We need 100,000 bellies a year for a folding camera drone that rests its tail on them; z is from the ground, y aft from 0.6 mm behind the rotors' centre. The frame above, which starts at z 32.3 in front and 19.4 at the tail, sends down four 5.6 mm hinge posts ending at (±21.5, -29, 25.65) and (±19, 37.5, 10.45), and a forced arm pushes about 215 N against a stop 6.5 mm from its post's axis; inside the frame, corner ribs with faces at x ±16.2 and y 45.9 can steady the rear stops. It also carries a battery 27.8 mm wide that slides in from the tail, underside at z 25.6 and nose at y -1, a warm 27 x 29 mm board at z 15.6 with holes at (±11.5, -22), an 8 mm camera looking down at (0, -12), and a camera bracket hung from (±13.95, -42.2, 22). The frame guides the battery's sides and top. The belly also keeps in the frame's spring leaves, which catch the arms and have their lower edges at z 28.5 in front and 12.7 behind, props the battery's contact block at z 31.2, and backs the two tongues of the fascia, the nose's trim, at y -60.6.

One ABS moulding with 0.9 mm walls does all of this, since nearly everything can stand up from the floor in the direction of draw.

Each post's end sits 2 mm deep in a 7.6 mm spigot, with a screw from below. Lead-ins of 0.3 mm on the post and in the spigot leave 1.4 mm of that to bear. Even if this end took the whole 215 N, the bearing pressure would be 215 / (5.6 x 1.4) = 27 MPa, still under ABS's yield of about 40 MPa.

The rear stops are cheeks standing on a thin floor, which would bend under that push. A tenon on each rises 2 mm into the frame and meets the corner rib after 0.1 mm of play, so the cheek is held at both ends.

The battery rides on one narrow central rail with a lead-in at the tail and a raised end that stops its nose. Vent slots lie under the board and the battery, and the middle row goes on up as arches in the rail. Two feet reach 9.5 mm down from the floor and, with the front legs, keep the camera off the ground.

The part in build123d (millimetres):

```python
"""Lower shell."""

import math
from functools import cache
from build123d import *

WALL = 0.9
DRAFT = 0.75
RIB = 1.2  # at the root
SIDES = (1, -1)
FAR = 150
GLUE_GAP = 0.15
BODY_CLEAR = 1.9
SMALL_PILOT = 0.95
BOSS_D = 3.6
BODY_WELL = 3.6
NOSE_BOW = 60
SPLIT_Z, TAIL_SPLIT_Z = 32.3, 19.4
SPLIT = [(-70, SPLIT_Z), (16.5, SPLIT_Z), (19.5, 26), (21.5, 23.2), (24.5, 23.2), (25.3, TAIL_SPLIT_Z), (60, TAIL_SPLIT_Z)]  # frame on lower shell
BRACKET_PLAN = [(19.3, 25.5), (24, 31), (24, 42.7), (18.5, 46.8, 0.8), (18.5, 52.2, 4.8)]
SOCKET_BACK, SOCKET_IN, SOCKET_FLOOR = -5.5, 17.8, 25.6
FLOOR_Z = 9.5
BELLY_PLANS = [(FLOOR_Z, (16.4, -37, 3), (16.4, 51, 5)), (11, (17.6, -38.2, 3), (17.7, 52.2, 6)), (SPLIT_Z + 1, (20.5, -38.6, 3), (20.5, 52.7, 6))]
CHIN_Z, TRAY_Z = 22, 28.3
CHIN_PLANS = [
    (CHIN_Z, (10.6, -44.9, 0.5), (11.4, -49, 0.5), (17.3, -49, 1), (18.6, -33, 1)),
    (TRAY_Z + 0.2, (9.6, -51, 0.5), (10.4, -53.2, 0.5), (19.4, -53.2, 1), (23.8, -33, 1)),
]
TRAY_PLANS = [(TRAY_Z, -63.2, (17.7, -61.7, 8.5), (23.8, -33.5, 1)), (TRAY_Z + 1.3, -64.0, (18.2, -62.4, 9), (24.4, -33.5, 1)), (SPLIT_Z + 1, -64.15, (18.35, -62.55, 9), (24.5, -33.5, 1))]
CHEEK_Z, SOCKET_TOP = 10.7, 24
FOOT, FOOT_ROUND = (11.8, 14.4, 27, 38.5), 4.5
VENT_X, VENT_Y, VENT_W = (3.4, 6.6, 9.8), [(-35, -25), (1, 11), (13, 23), (25, 35), (37, 47)], 2  # under the video board and the cell
TONGUE_Y = (-62.9, -61.7)
TILT_Z = 16.8
CASE_H = 16.8
YOKE_SCREW = (13.95, -42.2)
RIBBON_HALF = 6.8
DOWN_CAMERA_Y, DOWN_CAMERA_W = -12, 8
FRONT_ROTOR = (82.5, -61.8, 26.2)
FRONT_HEADING = -26.8
FRONT_HINGE = (21.5, -29)
REAR_ROTOR = (87.1, 60.6, 5.9)
REAR_HEADING = 13.6
REAR_HINGE = (19, 37.5)
ARM_HALF = 5.1
ARM_DRAFT = {"front": 0.8, "rear": 3}
FRONT_ROOT_Z = 12.7
REAR_ROOT_Z = 13
REAR_CRANK = 38
REAR_STEP = (-54.7, -58.2, 5.1)
FRONT_HEEL = -64.5
HEEL_STOP = (5.3, 7.7)
HEEL_STOP_DEPTH = 5
CRANK_STOP = (4.4, 8.8)  # along the rear arm's cranked root
TENON_X = 16.3
TENON_Y = (42.6, 45.8)
TENON_H = 2
TENON_PLAN = [(TENON_X, TENON_Y[0]), (17.8, TENON_Y[0]), (19.3, 44.5), (17.6, TENON_Y[1]), (TENON_X, TENON_Y[1])]
KNUCKLE_R = 4.6
POST_D = 5.6
WIRE_GAP = 1.6
SPIGOT_D, LEDGE_D, LEDGE_T, POST_TIP, SPIGOT_FLOOR = 7.6, 10, 1.4, 2, 1.1
STUD_D = 2.8
LEAF_T = 1.25
LEAF_GAP = 0.3
FRONT_LEAF_Z, REAR_LEAF_Z = 28.5, 12.7
PACK_Y = (-1, 50.2)
PACK_Z = (25.6, 38.2)
RAIL_W = 1.3
RAIL_END = 49.2
RAIL_UNDER = 23
CONTACT_H = 4.4
CONTACT_Z = 33.4
BULKHEAD_Y = (PACK_Y[0] - 2.3, PACK_Y[0] - 1)
VIDEO_Z, VIDEO_HALF, VIDEO_Y = 15.6, 13.5, (-35, -6)
VIDEO_HOLES = [(11.5, -22), (-11.5, -22)]
RIBBON_SOCKETS = [(0, -30.5), (0, -10.5)]  # upright, entered from above


def tan(angle):
    return math.tan(math.radians(angle))


def polar(r, angle, about=(0, 0)):
    return about[0] + r * math.cos(math.radians(angle)), about[1] + r * math.sin(math.radians(angle))


def anticlockwise(corners):
    area = sum(a[0] * b[1] - b[0] * a[1] for a, b in zip(corners, [*corners[1:], corners[0]]))
    return list(corners) if area > 0 else list(corners)[::-1]


def outline(corners):
    """A sketch through corners (x, y) or (x, y, radius)."""
    corners, turns = anticlockwise(corners), []
    for before, corner, after in zip([corners[-1], *corners], corners, [*corners[1:], corners[0]]):
        at = Vector(*corner[:2])
        back, on = (Vector(*before[:2]) - at).normalized(), (Vector(*after[:2]) - at).normalized()
        if len(corner) == 2:
            turns.append([at])
            continue
        half, r = math.acos(back.dot(on)) / 2, corner[2]
        turns.append([at + back * (r / math.tan(half)), at + (back + on).normalized() * (r / math.sin(half) - r), at + on * (r / math.tan(half))])
    edges = []
    for turn, following in zip(turns, [*turns[1:], turns[0]]):
        if len(turn) == 3:
            edges.append(Edge.make_three_point_arc(*turn))
        if (following[0] - turn[-1]).length > 1e-6:
            edges.append(Edge.make_line(turn[-1], following[0]))
    return Face(Wire(edges))


def disc(at, d):
    return Face(Wire.make_circle(d / 2, Plane((at[0], at[1], 0))))


def box(x0, x1, y0, y1, r=0):
    return [(x, y, r) if r else (x, y) for x, y in ((x0, y0), (x1, y0), (x1, y1), (x0, y1))]


def centred(w, h, r=0, at=(0, 0)):
    return box(at[0] - w / 2, at[0] + w / 2, at[1] - h / 2, at[1] + h / 2, r)


def flipped(corners, x=1, y=1):
    return [(x * c[0], y * c[1], *c[2:]) for c in corners]


def both_sides(half):
    """A plan from its half at +x."""
    return [*half, *flipped([c for c in half[::-1] if c[0]], x=-1)]


def turned(corners, angle, to=(0, 0)):
    c, s = polar(1, angle)
    return [(to[0] + p[0] * c - p[1] * s, to[1] + p[0] * s + p[1] * c, *p[2:]) for p in corners]


def inset(corners, by):
    """The same corners with each edge moved inward; by is one size, or one for each edge."""
    corners = anticlockwise(corners)
    by, out = by if isinstance(by, list) else [by] * len(corners), []
    normals = [Vector(a[1] - b[1], b[0] - a[0]).normalized() for a, b in zip(corners, [*corners[1:], corners[0]])]
    for k, corner in enumerate(corners):
        m, n, d, e = normals[k - 1], normals[k], by[k - 1], by[k]
        turn = m.X * n.Y - m.Y * n.X
        radius = [max(corner[2] - math.copysign(1, turn) * min(d, e), 0.2)] if len(corner) > 2 else []
        out.append((corner[0] + (d * n.Y - e * m.Y) / turn, corner[1] + (e * m.X - d * n.X) / turn, *radius))
    return out


def below(line, by=0):
    """All that lies under a side view's line, which may be moved down."""
    shape = inset([*line, (line[-1][0], -FAR), (line[0][0], -FAR)], by) if by else [*line, (line[-1][0], -FAR), (line[0][0], -FAR)]
    return shape


def pad(sketch, z0, z1, draft=0.0, mode=Mode.ADD, on=Plane.XY):
    """Extrudes a sketch from z0 to z1, narrowing by the draft as it goes."""
    sketch = outline(sketch) if isinstance(sketch, list) else sketch
    solid = extrude(sketch, abs(z1 - z0), taper=draft, mode=Mode.PRIVATE)
    add(on.location * Pos(0, 0, z0) * (solid if z1 > z0 else solid.mirror(Plane.XY)), mode=mode)


def cut(sketch, z0, z1, draft=0.0, on=Plane.XY):
    pad(sketch, z0, z1, draft, Mode.SUBTRACT, on)


def across(corners, mode, plane=Plane.YZ, half=FAR):
    """Extrudes a side view both ways."""
    extrude(plane * outline(corners), half, both=True, mode=mode)


def spin(corners, mode=Mode.ADD, on=Plane.XY):
    """Revolves a half section (radius, z) about z."""
    add(on.location * revolve(Plane.XZ * outline(corners), Axis.Z, mode=Mode.PRIVATE), mode=mode)


def stack(plans, mode=Mode.ADD, ruled=True):
    """Lofts through plans (z, corners)."""
    loft([Pos(0, 0, z) * outline(corners) for z, corners in plans], ruled=ruled, mode=mode)


def pilot(at, d, z0, z1, on=Plane.XY):
    """A screw's blind pilot hole from z0, with its lead-in."""
    way = math.copysign(1, z1 - z0)
    spin([(0, z0 - way), (d / 2 + 0.25, z0 - way), (d / 2 + 0.25, z0), (d / 2, z0 + 0.3 * way), (d / 2, z1), (0, z1)], Mode.SUBTRACT, Plane(on.location * Pos(at[0], at[1])))


def hollowed(plans, wall):
    """Plans moved inward so that a sloping wall keeps its thickness."""
    out = []
    for k, (z, corners) in enumerate(plans):
        (z0, low), (z1, high) = plans[max(k - 1, 0)], plans[min(k + 1, len(plans) - 1)]
        by = []
        for i, (a, b) in enumerate(zip(corners, [*corners[1:], corners[0]])):
            j, normal = (i + 1) % len(corners), Vector(a[1] - b[1], b[0] - a[0]).normalized()
            lean = sum(normal.dot(Vector(*high[n][:2]) - Vector(*low[n][:2])) for n in (i, j)) / 2 / (z1 - z0)
            by.append(wall * math.hypot(1, lean))
        out.append((z, inset(corners, by) if wall else corners))
    return out


def body_plan(row):
    return row[0], both_sides([(0, row[1], NOSE_BOW), *row[2:]])


def belly_plans(wall):
    return [(z, both_sides(half)) for z, *half in BELLY_PLANS] if not wall else [
        (FLOOR_Z + wall, inset(both_sides(BELLY_PLANS[0][1:]), wall * 0.55)),
        (BELLY_PLANS[1][0] + wall / 2, inset(both_sides(BELLY_PLANS[1][1:]), [wall, 1.15 * wall] * 2)),
        (BELLY_PLANS[2][0], inset(both_sides(BELLY_PLANS[2][1:]), [wall, 1.15 * wall] * 2))]


@cache
def lower_skin(wall=0.0):
    """Belly, chin and the tray under the nose."""
    chin = hollowed([(z, both_sides(half)) for z, *half in CHIN_PLANS], 1.1 * wall)
    tray = [(z + wall * lift, inset(corners, wall)) for (z, corners), lift in zip(map(body_plan, TRAY_PLANS), (1, 0.5, 0))]
    with BuildPart() as part:
        stack(belly_plans(wall))
        stack(tray)
        if wall:
            with BuildPart():
                stack([*chin, (TRAY_Z + 2, inset(chin[1][1], -0.03))])
                cut(centred(FAR, FAR), 0, CHIN_Z + 1.15 * wall)
        else:
            stack(chin)
    return part.part


ARMS = {"front": (FRONT_ROTOR, FRONT_HEADING, FRONT_HINGE), "rear": (REAR_ROTOR, REAR_HEADING, REAR_HINGE)}


def on_body(end, corners):
    """Points of a left arm, in the body's plan."""
    return turned(corners, ARMS[end][1], ARMS[end][0])


def hinge_on_arm(end):
    rotor, heading, hinge = ARMS[end]
    return turned([(hinge[0] - rotor[0], hinge[1] - rotor[1])], -heading)[0]


def knuckle_z(end):
    """Lower and upper face of the knuckle, on the arm."""
    return (WIRE_GAP, FRONT_ROOT_Z) if end == "front" else (REAR_STEP[2] + WIRE_GAP, REAR_ROOT_Z)


def crank_side(s, along):
    """A point on the front (-1) or the back (1) of the rear arm's cranked root."""
    return turned([(along, s * (KNUCKLE_R - 0.3))], REAR_CRANK, hinge_on_arm("rear"))[0]


def heel_stop(s, z, corners):
    """Corners (out from the hinge, back from the face) of the block that a front arm's heel meets; the face lies where the heel is at z."""
    hx, hy = hinge_on_arm("front")
    heading = FRONT_HEADING + math.degrees(math.atan2(-ARM_HALF - hy, FRONT_HEEL - hx))
    lean = (z - FRONT_ROTOR[2]) * tan(ARM_DRAFT["front"])
    return flipped(turned([(r, lean - back) for r, back in corners], heading, FRONT_HINGE), s)


def front_socket(s):
    """The opening for a front arm."""
    (x0, y0), (x1, y1) = on_body("front", [(FRONT_HEEL - 1.2, 0.01 - ARM_HALF), (-50, 0.01 - ARM_HALF)])
    return flipped([(SOCKET_IN, y0), (x0, y0), (x1, y1), (x1, SOCKET_BACK), (SOCKET_IN, SOCKET_BACK)], s)


def rear_socket(s):
    """The opening for a rear arm, at its top; its back edge is the stop."""
    edge = KNUCKLE_R - 0.22 - knuckle_z("rear")[0] * tan(ARM_DRAFT["rear"])
    near, far = on_body("rear", turned([(3, edge), (16, edge)], REAR_CRANK, hinge_on_arm("rear")))
    front = SPLIT[-2][0] - 0.2
    return flipped([(15.5, front), (far[0], front), far, near, (15.5, near[1])], s)


def leaf_x(end):
    return ARMS[end][2][0] - KNUCKLE_R - LEAF_GAP - LEAF_T / 2


def cheek_plan(s):
    """Under the bracket; its back corner reaches to the end of the rear arm's stop."""
    corner = on_body("rear", [crank_side(1, CRANK_STOP[1])])[0]
    return flipped([(15, 22), (17.4, 22), *BRACKET_PLAN[1:3], (corner[0] + 0.8, corner[1] - 0.5), (16.5, 49.6), (15, 49.6)], s)


def rail_arches():
    """Cuts the middle row of vents, which go on up as arches in the battery's rail."""
    for row in VENT_Y[1:]:
        cut(box(-VENT_W / 2, VENT_W / 2, *row, 0.3), FLOOR_Z - 1, RAIL_UNDER, 1)


with BuildPart() as shell:
    add(lower_skin())
    for s in SIDES:
        pad(cheek_plan(s), SOCKET_TOP, FLOOR_Z, 0.5)
    add(lower_skin(WALL), mode=Mode.SUBTRACT)
    across(below(SPLIT), Mode.INTERSECT)
    for s in SIDES:
        cut(front_socket(s), SPLIT_Z + 0.5, SOCKET_FLOOR, 0.5)
        cut(rear_socket(s), SOCKET_TOP, CHEEK_Z, 0.5)
    for s in SIDES:  # a tenon with a lead-in ties the top of each rear stop into the frame, so that the floor doesn't bend
        tenon, foot, top = flipped(TENON_PLAN, s), FLOOR_Z + WALL - 0.1, TAIL_SPLIT_Z + TENON_H
        stack([(foot, inset(tenon, (foot - top) * tan(0.55))), (top - 0.4, tenon), (top, inset(tenon, 0.4))])
    with BuildPart():
        for s in SIDES:
            pad(flipped(box(*FOOT, 0.8), s), FLOOR_Z + 0.5, 0, 1.5)
        across([(0, -0.05), (FOOT[3] - 0.6, -0.05, FOOT_ROUND), (FOOT[3] + 0.4, FLOOR_Z + 1), (0, FLOOR_Z + 1)], Mode.INTERSECT)
    with BuildPart():  # ledges under the front knuckles
        for s in SIDES:
            pad(disc((s * FRONT_HINGE[0], FRONT_HINGE[1]), LEDGE_D), SOCKET_FLOOR, SOCKET_FLOOR - LEDGE_T)
            pad(heel_stop(s, SOCKET_FLOOR, box(0, HEEL_STOP[1] - 0.1, -0.1, 4)), SOCKET_FLOOR, SOCKET_FLOOR - LEDGE_T)
        add(lower_skin(WALL / 2), mode=Mode.SUBTRACT)
    with BuildPart():  # ribs under their spigots
        for s in SIDES:
            pad(disc((s * FRONT_HINGE[0], FRONT_HINGE[1]), SPIGOT_D + 0.4), SOCKET_FLOOR - 12, SOCKET_FLOOR, DRAFT)
        add(lower_skin(WALL / 3), mode=Mode.INTERSECT)
    with BuildPart():  # ribs that keep the front leaves in; the foremost also back the heels' lower stops
        for s in SIDES:
            y = FRONT_HINGE[1] + 6.5
            pad(flipped(box(leaf_x("front") - 1, 21, y - 0.7, y + 0.7), s), FLOOR_Z, FRONT_LEAF_Z - 0.2, 0.5)
            cut(inset(front_socket(s), -0.2), SPLIT_Z, SOCKET_FLOOR - 0.3, 0.5)
            pad(heel_stop(s, SOCKET_FLOOR, box(HEEL_STOP[0] + 0.6, HEEL_STOP[0] + 1.9, 1, HEEL_STOP_DEPTH + 2.5)), FLOOR_Z, FRONT_LEAF_Z - 0.2, 0.5)
            pad(heel_stop(s, SOCKET_FLOOR, box(HEEL_STOP[0] - 0.15, HEEL_STOP[1] + 1.5, 0.1, HEEL_STOP_DEPTH + 0.1)), FLOOR_Z, SOCKET_FLOOR - 0.2, 0.5)
        add(lower_skin(WALL / 2), mode=Mode.INTERSECT)
    for s in SIDES:
        pad(heel_stop(s, FRONT_ROTOR[2] + 2 * WIRE_GAP, box(*HEEL_STOP, 0, HEEL_STOP_DEPTH - 0.15)), SOCKET_FLOOR - 0.5, SPLIT_Z, 0.5)
        for way in SIDES:  # ribs that keep the rear leaves in
            pad(centred(2.4, RIB, at=(s * leaf_x("rear"), REAR_HINGE[1] + 7.5 * way)), FLOOR_Z + 0.5, REAR_LEAF_Z - 0.2)
    for s in SIDES:  # spigots with seats for the posts' tips, and screw wells
        for end, floor in (("front", SOCKET_FLOOR), ("rear", CHEEK_Z)):
            at, top = (s * ARMS[end][2][0], ARMS[end][2][1]), ARMS[end][0][2] + knuckle_z(end)[0] - 0.15
            seat = top - POST_TIP - SPIGOT_FLOOR
            pad(disc(at, SPIGOT_D), min(floor - 0.5, seat + 0.2), top)
            if end == "rear":
                pad(disc(at, BODY_WELL + 2 * WALL), floor - 0.5, seat - 0.8)
            pilot(at, POST_D + GLUE_GAP, top, top - POST_TIP)
            cut(disc(at, BODY_WELL), floor - 2.5, seat)
            cut(disc(at, BODY_CLEAR), floor - 2, top)
    with BuildPart():  # the battery's rail runs the whole way, from its lead-in to its end stop
        pad(box(-RAIL_W / 2, RAIL_W / 2, BULKHEAD_Y[0] + 0.5, RAIL_END), FLOOR_Z + 0.5, PACK_Z[0] + 2, 0.5)
        across([(PACK_Y[0] + 0.09, PACK_Z[0] - 0.05), (RAIL_END - 2, PACK_Z[0] - 0.05), (RAIL_END, PACK_Z[0] - 1.5), (RAIL_END, 30), (PACK_Y[0], 30)], Mode.SUBTRACT)
    rail_arches()
    pad(box(-1.8, 1.8, BULKHEAD_Y[0], BULKHEAD_Y[1]), FLOOR_Z + 0.5, CONTACT_Z - CONTACT_H / 2, 0.5)
    for at in VIDEO_HOLES:
        pad(disc(at, BOSS_D), FLOOR_Z + 0.5, VIDEO_Z, DRAFT)
        pilot(at, SMALL_PILOT, VIDEO_Z, VIDEO_Z - 4.2)
    for s in SIDES:  # rests under the video board's rear corners and its front ribbon socket
        pad(centred(3, RIB, at=(s * (VIDEO_HALF - 1), VIDEO_Y[1] - 2)), FLOOR_Z + 0.5, VIDEO_Z, 0.5)
        pad(centred(RIB - 0.02, 3, at=(s * sum(VENT_X[:2]) / 2, RIBBON_SOCKETS[0][1])), FLOOR_Z + 0.5, VIDEO_Z, 0.5)
    pad(centred(DOWN_CAMERA_W + 2.2, DOWN_CAMERA_W + 2.2, 1, (0, DOWN_CAMERA_Y)), FLOOR_Z + 0.5, FLOOR_Z + 2.6)  # lower camera's pocket
    cut(centred(DOWN_CAMERA_W + 0.2, DOWN_CAMERA_W + 0.2, at=(0, DOWN_CAMERA_Y)), FLOOR_Z + WALL, FLOOR_Z + 3)
    cut(disc((0, DOWN_CAMERA_Y), 5.2), FLOOR_Z - 1, FLOOR_Z + 2)
    for x in (s * x for x in VENT_X for s in SIDES):
        for row in VENT_Y:
            cut(box(x - VENT_W / 2, x + VENT_W / 2, *row, 0.6), FLOOR_Z - 1, FLOOR_Z + WALL + 0.1)
    for s in SIDES:  # more beside the lower camera, and air inlets under the nose
        for x in VENT_X[1:]:
            cut(centred(VENT_W, 12, 0.6, (s * (x + 0.6), DOWN_CAMERA_Y)), FLOOR_Z - 1, FLOOR_Z + WALL + 0.1)
        cut(centred(4.5, VENT_W, 0.6, (s * 7.2, -59)), TRAY_Z - 0.5, TRAY_Z + WALL + 0.1)
    for x in (0, *(s * x for x in VENT_X[:2] for s in SIDES)):
        cut(centred(VENT_W, 5, 0.6, (x, VENT_Y[0][1] + 4)), FLOOR_Z - 1, FLOOR_Z + WALL + 0.1)
    cut(box(-VENT_W / 2, VENT_W / 2, *VENT_Y[0], 0.6), FLOOR_Z - 1, FLOOR_Z + WALL + 0.1)
    for s in SIDES:  # bosses for the camera bracket
        pad(disc((s * YOKE_SCREW[0], YOKE_SCREW[1]), STUD_D + 0.4), CHIN_Z + 0.5, CHIN_Z + 4.6, DRAFT)
        pilot((s * YOKE_SCREW[0], YOKE_SCREW[1]), SMALL_PILOT, CHIN_Z, CHIN_Z + 3.6)
    cut(box(-RIBBON_HALF, RIBBON_HALF, -45.6, -42.6), CHIN_Z - 1, CHIN_Z + 4)  # ribbon slot
    for s in SIDES:  # the camera's level stops, and ribs behind the fascia's tongues
        pad(centred(1.4, 2.4, at=(s * 3, -57)), TRAY_Z + 0.5, TILT_Z + CASE_H / 2 - 0.05, DRAFT)
        pad(centred(RIB, 2.4, at=(s * 10.9, TONGUE_Y[1] + 2.4)), TRAY_Z + 0.5, SPLIT_Z - 0.2)

result = shell.part
```
